This is the part that a vacuum coater consumes: a horizontal, rotating tube whose outside is sputtered away as copper film, at least 99.95% pure. We need 400 a year.

Datum: the end face of the neck it is permanently joined to, 138 mm outside and 125 mm bore. A shield limits the first 7 mm to 140 mm diameter. A magnet bar needs the 125 mm bore clear throughout.

At 2,777 mm a removable steel cap seats, 160 mm across. Its plug is 124.9 mm by 35 mm, with an O-ring 126.8 mm across before it is squeezed, 9 to 14 mm inside the seat. Six M6 screws on a 145 mm circle reach 16.4 mm into the tube and pull 5 kN each. To push the cap off, three M6 jacking screws on the same circle, midway between those, press on the tube's end. The space behind the O-ring must pump out.

Water at 6 bar fills the bore, with vacuum outside. At least 140 kg must be usable over 2,500 mm before the wall is down to 5 mm. Keep the tube under 250 kg.

Purity and low gas release point to oxygen-free copper. An extruded hollow is bought with stock on it, and turning and boring give the final form.

Using 140 kg down to a 5 mm wall needs at least 162 mm outside; 250 kg allows about 169 mm. I take 165 mm, which gives 158 kg to use and weighs 225 kg. At 5 mm the hoop stress is 0.7 × 125 / 10 = 9 MPa.

A 12 mm stub of 138 mm diameter matches the neck and keeps the weld clear of the shoulder, which has a 2 mm fillet.

At the far end the six holes lie in the middle of the 20 mm wall. They are opened to 7.3 mm for wire thread inserts, because copper this soft holds a 5 kN screw better on a wider thread. They are 21 mm deep at that size, with the drill going to 25 mm.

A 20° lead-in, 4 mm long, opens the bore to 127.9 mm, so the O-ring enters without being cut. Two grooves, 4 mm wide and 1 mm deep, vent the space behind it.

CAD program (FreeCAD, mm):

```python
"""Target tube. Z = 0 is the shoulder; the neck's end face is at Z = -12 and the far end is up."""

import FreeCAD as App
import Part
from FreeCAD import Vector
from math import radians, tan

BORE = 125  # as in the neck; the magnet bar needs it clear
CHAMFER = 1
LEAD_ANGLE = 20  # lead-in for the O-ring
BOLTS = 6
NECK_D = 138
TUBE_D = 165
TUBE_L = 2765  # shoulder to far end
SHOULDER_FILLET = 2
STUB_L = 12  # brings the seam clear of the shoulder; it is welded right through and turned flush
SEAL_LEAD = 4
TAP_DEPTH = 21
DRILL_DEPTH = 25
VENT_W = 4  # two grooves pump out the room behind the O-ring and let helium reach it
VENT_DEPTH = 1
VENT_ANGLE = 15  # clear of the screws and jacking screws, however the cap is turned
INSERT_D = 7.3  # thread EG M6
INSERT_DRILL = 6.3
CAP_CIRCLE = 145
LEAD_SLOPE = tan(radians(LEAD_ANGLE))
UP = Vector(0, 0, 1)


def rim(piece, diameter, z):
    """The circular edge of that diameter at that height."""
    circles = [e for e in piece.Edges if isinstance(e.Curve, Part.Circle)]
    return [e for e in circles
            if abs(e.Curve.Center.z - z) < 0.01 and abs(2 * e.Curve.Radius - diameter) < 0.01]


tube = Part.makeCylinder(TUBE_D / 2, TUBE_L)
tube = tube.fuse(Part.makeCylinder(NECK_D / 2, STUB_L, Vector(0, 0, -STUB_L)))
tube = tube.cut(Part.makeCylinder(BORE / 2, STUB_L + TUBE_L, Vector(0, 0, -STUB_L))).removeSplitter()
tube = tube.makeFillet(SHOULDER_FILLET, rim(tube, NECK_D, 0))
tube = tube.makeChamfer(CHAMFER, rim(tube, TUBE_D, 0) + rim(tube, TUBE_D, TUBE_L))

# Lead-in, vent grooves and tapped holes for the cap
tube = tube.cut(Part.makeCone(BORE / 2, BORE / 2 + SEAL_LEAD * LEAD_SLOPE, SEAL_LEAD,
                              Vector(0, 0, TUBE_L - SEAL_LEAD)))
vent = Part.makeBox(TUBE_D, VENT_W, VENT_DEPTH, Vector(-TUBE_D / 2, -VENT_W / 2, TUBE_L - VENT_DEPTH))
tube = tube.cut(vent.rotated(Vector(0, 0, 0), UP, VENT_ANGLE))
drill = Part.makeCylinder(INSERT_DRILL / 2, DRILL_DEPTH, Vector(CAP_CIRCLE / 2, 0, TUBE_L - DRILL_DEPTH))
tap = Part.makeCylinder(INSERT_D / 2, TAP_DEPTH, Vector(CAP_CIRCLE / 2, 0, TUBE_L - TAP_DEPTH))
hole = drill.fuse(tap)
for i in range(BOLTS):
    tube = tube.cut(hole.rotated(Vector(0, 0, 0), UP, i * 360 / BOLTS))

result = tube.removeSplitter()
Part.show(result)
```
